A welding earth clamp has two levers on a common pivot. This part keeps its jaws shut and is loaded further when the handles are squeezed.

- Torque about the pivot: at least 3.7 Nm with the jaws shut, at most 9.9 Nm when fully open, 38° later.
- It sits round a 17.5 mm arbor on the pivot axis, between ears 32 mm apart.
- It pushes the levers' backs apart behind the pivot. Their inner faces lie 26.5 mm from the axis, each at 8.3° to the clamp's middle plane when shut, opening towards the handles.
- A 9.5 mm cable passes between one back and this part.
- The push should fall near the middle of each back's width, so as not to twist the levers.
- 20,000 openings, in damp and dust.
- 50,000 a year.

I use a torsion coil of 4 mm oil-tempered silicon-chromium wire, made on a wire former and stress relieved. The mean diameter is 23 mm, so the inside is 19 mm. Winding it 38° further shrinks that to about 18.6 mm, still clear of the arbor.

With 6.3 turns the coil is 30.6 mm long and fits between the ears. Its rate is 94 N mm per degree. Preloaded by 45° it gives 4.2 Nm shut and 7.8 Nm open, inside both limits. The open stress is 32·7,790/(π·4³) = 1,240 MPa, close to the 1,310 MPa this wire allows, so the life needs a test.

The coil's outside is 27 mm, which leaves 13 mm to each back for the cable. Each leg runs out to the back, turns inwards on one 8 mm bend and ends in a straight 8 mm toe. The toes lie across the middle of the backs, about 28 mm behind the pivot.

CAD program (CadQuery, mm):

```python
"""Spring, drawn as it lies in the shut clamp, already wound up by 45 degrees; z is the pivot axis, y = 0 the clamp's middle plane.
Make it relaxed: the legs then stand 45 degrees further apart and the coil is about 0.5 mm wider."""

import cadquery as cq
from math import cos, radians, sin

SHEET = 1.52  # thickness of the levers' backs
PIVOT_Z = 28
SPLAY = 8.3  # each back to the clamp's middle plane, jaws shut
WIRE = 4
COIL_R = 11.5
COIL_PITCH = 4.2
FULL_TURNS = 6
LEG_ANGLE = 23
KNEE_R, TOE_L = 8, 8  # each leg turns in and lies flat across its lever's back
WRAP = 360 * FULL_TURNS + 180 - 2 * (LEG_ANGLE + SPLAY)
COIL_L = COIL_PITCH * WRAP / 360
LEG_L = (PIVOT_Z - SHEET - WIRE / 2 - COIL_R * cos(radians(LEG_ANGLE))) / sin(radians(LEG_ANGLE))

# The coil and the outer leg are drawn with the leg along x, then turned to the leg's angle
root = (0, COIL_R, -COIL_L / 2)
helix = cq.Workplane(
    obj=cq.Wire.makeHelix(COIL_PITCH, COIL_L, COIL_R, center=cq.Vector(0, 0, -COIL_L / 2))
).rotate((0, 0, 0), (0, 0, 1), 90)
leg_path = (
    cq.Workplane("XZ", origin=root)
    .moveTo(0, 0)
    .lineTo(LEG_L - KNEE_R, 0)
    .radiusArc((LEG_L, KNEE_R), -KNEE_R)
    .lineTo(LEG_L, KNEE_R + TOE_L)
    .wire()
)

coil = (
    cq.Workplane("YZ", origin=root)
    .circle(WIRE / 2)
    .sweep(helix, isFrenet=True)
    .rotate((0, 0, 0), (0, 0, 1), LEG_ANGLE + SPLAY)
)
outer = (
    cq.Workplane("YZ", origin=root)
    .circle(WIRE / 2)
    .sweep(leg_path)
    .rotate((0, 0, 0), (0, 0, 1), LEG_ANGLE + SPLAY)
)
inner = outer.rotate((0, 0, 0), (1, 0, 0), 180)

result = outer.union(coil).union(inner)
```
